This link makes the last joint of a prosthetic finger follow the middle one. From the middle joint's axis in mm (X to the tip, Z to the back), it joins a 1.5 mm pin at (3.6, 3.8) on the first segment to another under the fingertip, which moves from (23.2, −5.1) with the finger straight to (−6.1, −15.4) with it closed, seen from the first segment. It runs in slots 2.2 wide, must clear a spring coil 5.8 across round the axis, and may stand out of the finger's back, which lies at Z 5.3 and is touched by hands and clothing; it pulls with 320 N, meets sweat, and 60 are needed a year.

A straight bar fails when the finger closes: the line between the pins then passes 1.5 mm from the joint's axis, through the coil. So the link arches round it, about 3.5 mm off the line of its pins.

The arch turns a plain pull into bending, 320 × 3.5 = 1,120 N·mm. At the crest the link is therefore about 2.8 mm deep, with extra metal on the belly side, and the stress comes to roughly 500 MPa. Hardened 420 stainless carries that and resists sweat if it is rinsed and dried.

The shape is flat, so it is cut by laser from 2 mm sheet, which runs in the 2.2 mm slots. Both eyes are 3 mm across and are drilled 1.6 mm in one jig, because their distance sets the joint's angle.

With the finger straight the crest stands about 1.7 mm out of the back. Its edges are rounded on the mill so they don't catch.

CAD program (FreeCAD, mm):

```python
"""Second link 65."""

import math
import FreeCAD as App
import Part
from FreeCAD import Vector

SEGMENTS = {65: (29.5, 18.5, 17), 70: (32, 19.5, 18.5), 75: (34.5, 21, 19.5)}
PIN_PLAY = 0.1
PIN_C = (3.6, 3.8)
PIN_D = (4.7, -5.1)
LINK_T = 2
EYE_R = 1.5
ARCH, ARCH_DEPTH = ((0.27, 5.3), (0.405, 5.9), (0.57, 4.2)), (2.3, 1.7)  # along the middle segment as a share, height; depth at both ends
CREST_R, CREST_SHARE = 1.05, 0.5
KEEL, KEEL_SHARE = 0.85, 0.56  # deepens the arch from below
PIN = 1.5

Y = Vector(0, 1, 0)


def shifted(point, x):
    return (point[0] + x, point[1])


def spline(points):
    curve = Part.BSplineCurve()
    curve.interpolate(points)
    return curve


def second_link_line(size):
    b = SEGMENTS[size][1]
    line = [PIN_C, *((share * b, z) for share, z in ARCH), (b - 4.2, -0.3), (b - 0.8, -3), shifted(PIN_D, b)]
    return [Vector(x, 0, z) for x, z in line]


def second_link_side(size, share, way):
    """A point on the link's back (1) or belly (-1), and the link's heading there."""
    path = spline(second_link_line(size))
    at, heading = path.getD1(path.parameterAtDistance(share * path.length(), path.FirstParameter))
    heading.normalize()
    keel = KEEL * math.sin(math.pi * min(share / KEEL_SHARE, 1)) if way < 0 else 0
    depth = max(ARCH_DEPTH[0] - share, ARCH_DEPTH[1]) / 2 + keel
    return at + heading.cross(Y * way) * depth, heading


def second_link_plan(size):
    back, belly = [[second_link_side(size, k / 24, way)[0] for k in range(25)] for way in (1, -1)]
    return Part.Face(Part.Wire([
        spline(back).toShape(),
        Part.LineSegment(back[-1], belly[-1]).toShape(),
        spline(belly).toShape(),
        Part.LineSegment(belly[0], back[0]).toShape(),
    ]))


def make_second_link(size):
    """Arches from the top of the knuckle through the middle segment to the lug under the tip; its crest is rounded."""
    def cap(k):
        at, heading = second_link_side(size, CREST_SHARE * k / 12, 1)
        lift = (0.9, 0.4, 0.1)[min(k, 12 - k)] if min(k, 12 - k) < 3 else 0.05
        up = heading.cross(Y)

        def place(x, y):
            return at + Y * x + up * (y + lift - CREST_R)

        corners = [place(x, y) for x, y in ((CREST_R, 0), (2, 0), (2, 2), (-2, 2), (-2, 0), (-CREST_R, 0))]
        edges = [Part.LineSegment(p, q).toShape() for p, q in zip(corners, corners[1:])]
        edges.append(Part.Arc(corners[-1], place(0, CREST_R), corners[0]).toShape())
        return Part.Wire(edges)

    plan = second_link_plan(size)
    halves = [plan.extrude(Y * (way * LINK_T / 2)) for way in (1, -1)]
    ends = [p - Y * (LINK_T / 2) for p in second_link_line(size)[::len(ARCH) + 3]]
    eyes = [Part.makeCylinder(EYE_R, LINK_T, p, Y) for p in ends]
    link = halves[0].multiFuse([halves[1], *eyes])
    for p in ends:
        link = link.cut(Part.makeCylinder((PIN + PIN_PLAY) / 2, LINK_T + 2, p - Y, Y))
    link = link.removeSplitter()
    crest = Part.makeLoft([cap(k) for k in range(13)], True, False, False, 8)
    return link.cut(crest)


result = make_second_link(65)
Part.show(result)
```
